The electronics bay of our wall-hung drive needs a roof that carries its two fans. Datum: centre x 0, back y 0 (front −y), feet z 0. Upper face z 924.

- Bay sides: inner faces x ±213.5, M4 screws at y −305, z 888. The front frame's rear face is y −369, its top z 922.
- Deck's upstand: front face y −230, M4 at x 0, ±114, z 939.
- Live bars, 40 x 5, rise at x ±63 and ±165, y −256.5, and need 5.5 mm of air. An insulating plate round them takes M4 at x 0, ±114, y −256.5.
- Fans, 80 mm, below: x ±110, y −318, bore 76.4, screws on a 71.5 mm square.
- The front cover, 1.7 kg, y −370.5 to −372, hangs here at x ±200 while it is screwed on.
- Grooves in the chassis' flanks, y −232 to −262, mustn't let a finger up into the hood, whose inner faces are x ±218.5.
- One cable passes at x −50, y −300.

2,000 a year.

Fans, live bars and a hanging cover all meet in this roof, and none of them loads it much. A 1.5 mm galvanised sheet, laser-cut and bent, is enough.

Side flanges 48 mm high reach down past the side screws, and a rear upstand lies against the deck's. Each of the four openings for the bars is 56 x 21 mm, which leaves 8 mm of air all round, against the 5.5 mm asked.

At the grooves the sheet runs out in ears to x ±215. They leave 3.5 mm to the hood, too little for a finger.

Two hooks, 7 mm wide, reach over the front frame to y −375, 3 mm past the cover's face. The cover can hang on them while its screws are put in. They are part of the flat blank and need no bend.

The holes for the insulating plate and the side screws take M4 press nuts. A 20 mm hole takes the cable's grommet, and three pairs of slots hold cable ties.

The model, in CadQuery:

```python
"""Top plate."""

import cadquery as cq


def both(*points):
    """Each point and its mirror image in the first coordinate."""
    return [(side * u, v) for u, v in points for side in (-1, 1)]


def grid(us, vs):
    return [(u, v) for v in vs for u in us]


def row(count, pitch, middle=0):
    return [middle + (k - (count - 1) / 2) * pitch for k in range(count)]


THIN = 1.5
SHEET = 2
BAR_W, BAR_T = 40, 5  # copper bars
CLEAR = {3: 3.4, 4: 4.5, 5: 5.5, 6: 6.6, 8: 9, 10: 11, 12: 13.5}
CLINCH = {3: (4.2, 0.9, 6.3, 1.5), 4: (5.4, 0.9, 7.9, 2), 5: (6.4, 0.9, 8.7, 2), 6: (8.7, 0.9, 11, 4), 8: (10.5, 1.4, 12.7, 5.5), 10: (14, 2.2, 17.5, 7), 12: (17, 3.05, 20.5, 8.5)}  # shank and its length, body and its height
CLINCH_HOLE = {d: sizes[0] for d, sizes in CLINCH.items()}
GROMMET_HOLE = 20
TIE_SLOT = (3, 6)
TIE_SLOT_PITCH = 7
HALF = 215
TOP = 950
FRONT = -372
GROOVE_REAR = -232
GROOVE_FRONT = -262
GROOVE_X = 199
BAY_HALF = GROOVE_X - SHEET
BAY_REAR = GROOVE_REAR + SHEET
FRAME_Y = FRONT + THIN
TOP_SIDE_SCREWS = [(-305, 888)]
TOP_PLATE_Z, TOP_FLANGE_Z = 924, 876
TOP_REAR_SCREWS = grid(row(3, 114), [939])
TOP_GROMMET = [(-50, -300)]
HOOK_X, HOOK_W, HOOK_L = 200, 7, 6  # the front cover hangs on these tabs
BAY_FANS = both((110, -318))
BAY_FAN_BORE = 76.4
BAY_FAN_HOLES = grid(*[row(2, 71.5)] * 2)
BAY_FAN_SCREWS = [(x + u, y + v) for x, y in BAY_FANS for u, v in BAY_FAN_HOLES]
RISER_Y = -254
LINK_X = 63
COLLECTOR_X = 165
RISER_X = (-COLLECTOR_X, -LINK_X, LINK_X, COLLECTOR_X)
RISER_AIR = 8
RISER_PLATE_SCREWS = grid(row(3, 114), [RISER_Y - BAR_T / 2])
BAY_FAN_TIES = both((35, -352))
SWITCH_TIES = [(-20, TOP_GROMMET[0][1])]

under, web, side = TOP_PLATE_Z - THIN, BAY_HALF - 0.5, HALF - THIN
BEND = 2 * THIN  # outer radius of the bends


def sheet():
    """A workplane on the underside of the plate."""
    return cq.Workplane("XY", origin=(0, 0, under))


# plate with the rear flange turned up
rear = (
    cq.Workplane("YZ")
    .moveTo(FRAME_Y + THIN, under)
    .lineTo(BAY_REAR - BEND, under)
    .tangentArcPoint((BAY_REAR, under + BEND), relative=False)
    .lineTo(BAY_REAR, TOP - 3)
    .lineTo(BAY_REAR - THIN, TOP - 3)
    .lineTo(BAY_REAR - THIN, under + BEND)
    .tangentArcPoint((BAY_REAR - BEND, TOP_PLATE_Z), relative=False)
    .lineTo(FRAME_Y + THIN, TOP_PLATE_Z)
    .close()
    .extrude(web, both=True)
)

front_y, rear_y = FRAME_Y + THIN, GROOVE_FRONT - 4
plate = sheet().center(0, (front_y + rear_y) / 2).rect(2 * (side - 4), rear_y - front_y).extrude(THIN)

# side flanges turned down
flange_y = FRAME_Y + 5
flanges = (
    cq.Workplane("XY", origin=(0, flange_y, TOP_FLANGE_Z))
    .box(2 * side, rear_y - flange_y, TOP_PLATE_Z - TOP_FLANGE_Z, centered=(True, False, False))
    .edges("|Y and >Z")
    .fillet(BEND)
)
inside = (
    cq.Workplane("XY", origin=(0, flange_y, TOP_FLANGE_Z))
    .box(2 * (side - THIN), rear_y - flange_y, under - TOP_FLANGE_Z, centered=(True, False, False))
    .edges("|Y and >Z")
    .fillet(THIN)
)
flanges = flanges.cut(inside)

hooks = (
    sheet()
    .pushPoints(both((HOOK_X, FRAME_Y + THIN)))
    .rect(HOOK_W, 2 * HOOK_L)
    .extrude(THIN)
    .edges("|Z")
    .fillet(2)
)

# roofs the grooves, so that no finger gets up into the hood
roof_front, roof_rear = GROOVE_FRONT - 1, GROOVE_REAR - 2
roof = (
    sheet()
    .center(0, (roof_front + roof_rear) / 2)
    .rect(2 * HALF, roof_rear - roof_front)
    .extrude(THIN)
    .edges("|Z")
    .fillet(2)
)

risers = (
    sheet()
    .pushPoints(grid(RISER_X, [RISER_Y - BAR_T / 2]))
    .rect(BAR_W + 2 * RISER_AIR, BAR_T + 2 * RISER_AIR)
    .extrude(THIN)
    .edges("|Z")
    .fillet(3)
)

# two slots at each place, for a bundle that runs along x
tie_slots = (
    sheet()
    .pushPoints([(x, y + dy) for x, y in BAY_FAN_TIES + SWITCH_TIES for dy in row(2, TIE_SLOT_PITCH)])
    .rect(TIE_SLOT[1], TIE_SLOT[0])
    .extrude(THIN)
)

side_holes = cq.Workplane("YZ").pushPoints(TOP_SIDE_SCREWS).circle(CLINCH_HOLE[4] / 2).extrude(side, both=True)
rear_holes = (
    cq.Workplane("XZ", origin=(0, BAY_REAR, 0))
    .pushPoints(TOP_REAR_SCREWS)
    .circle(CLEAR[4] / 2)
    .extrude(THIN)
)

result = (
    rear.union(plate)
    .union(flanges)
    .union(hooks)
    .union(roof)
    .cut(risers)
    .cut(tie_slots)
    .cut(side_holes)
    .cut(rear_holes)
    .copyWorkplane(cq.Workplane("XY", origin=(0, 0, TOP_PLATE_Z)))
    .pushPoints(BAY_FANS)
    .hole(BAY_FAN_BORE, THIN)
    .pushPoints(BAY_FAN_SCREWS)
    .hole(CLEAR[5], THIN)
    .pushPoints(RISER_PLATE_SCREWS)
    .hole(CLINCH_HOLE[4], THIN)
    .pushPoints(TOP_GROMMET)
    .hole(GROMMET_HOLE, THIN)
)
```
